In the drives of a motorized walking shoe, this gear passes motion between two gears without changing the ratio, and 100 are needed a year. It meshes at module 1 and 20° with 36-tooth gears 12 mm wide, whose centres are 52 mm apart in line with its own or, in one place, 43 mm apart to one side of it, or with a 16-tooth pinion on one side; it turns on two 684 bearings (4 x 9 x 4 mm) over a fixed pin, with 12.6 mm between the faces that guide it endwise. The tooth force peaks at 182 N in either direction, in lithium grease behind a dust cover.

The centre distance settles the teeth: 52 mm less two pitch radii of 18 mm leaves a 16 mm pitch circle, so 16 teeth. The face is 12 mm wide, like its mates, which leaves 0.6 mm of end float.

At 182 N the tooth root sees about 182 / (12 x 0.3) = 51 MPa. An idler's teeth bend both ways on every turn, and a small gear wears fastest. Case-hardened 16MnCr5 gives a hard flank over a tough core, where a printed tooth would be at its limit.

The blank is turned, hobbed, hardened, and then ground in the bore. One straight bore of 8.99 mm takes a pressed bearing at each end, flush with the face. It needs no shoulder and is ground in one pass. Between bore and tooth root 2.25 mm of steel remains. Small lead-ins start the bearings square, and each tooth is thinned by 0.1 mm for backlash.

The part in CadQuery (millimetres):

```python
"""Small idler."""

import math
import cadquery as cq

B684 = (4, 9, 4)
STEEL_TIGHT = 0.01  # seats in steel are this much under size
MODULE, PRESSURE_ANGLE, BACKLASH, GEAR_W = 1, 20, 0.1, 12  # aluminium wheel gears on hardened steel idlers, in lithium grease
SMALL_IDLER_Z = 16


def sin(degrees):
    return math.sin(math.radians(degrees))


def cos(degrees):
    return math.cos(math.radians(degrees))


def tip_r(teeth):
    return MODULE * (teeth + 2) / 2


def gear_outline(teeth):
    """Involute spur teeth, one of them on +x."""
    pitch, tip = MODULE * teeth / 2, tip_r(teeth)
    base, root = pitch * cos(PRESSURE_ANGLE), pitch - 1.25 * MODULE

    def involute(r):
        a = math.acos(min(base / r, 1))
        return math.degrees(math.tan(a) - a)

    def half(r):
        return math.degrees((math.pi * MODULE / 2 - BACKLASH) / 2 / pitch) + involute(pitch) - involute(r)

    foot = max(base, root + 0.4 * MODULE)
    heel = half(foot) + math.degrees(0.25 * MODULE / root)
    middle = (foot + tip) / 2
    fillet = (root + 0.35 * (foot - root), 0.75 * half(foot) + 0.25 * heel)

    outline = cq.Workplane("XY")
    for k in range(teeth):
        def at(r, a):
            return (r * cos(360 * k / teeth + a), r * sin(360 * k / teeth + a))

        start = at(root, -heel)
        outline = outline.moveTo(*start) if k == 0 else outline.lineTo(*start)
        outline = (
            outline
            .threePointArc(at(fillet[0], -fillet[1]), at(foot, -half(foot)))
            .threePointArc(at(middle, -half(middle)), at(tip, -half(tip)))
            .threePointArc(at(tip, 0), at(tip, half(tip)))
            .threePointArc(at(middle, half(middle)), at(foot, half(foot)))
            .threePointArc(at(*fillet), at(root, heel))
        )
    return outline.close()


def idler_gear(teeth):
    seat, mouth = B684[1] - STEEL_TIGHT, B684[1] + 0.6
    return (
        gear_outline(teeth)
        .extrude(GEAR_W)
        .faces(">Z").workplane(origin=(0, 0, 0)).cskHole(seat, mouth, 90)
        .faces("<Z").workplane(origin=(0, 0, 0)).cskHole(seat, mouth, 90)
    )


result = idler_gear(SMALL_IDLER_Z)
```
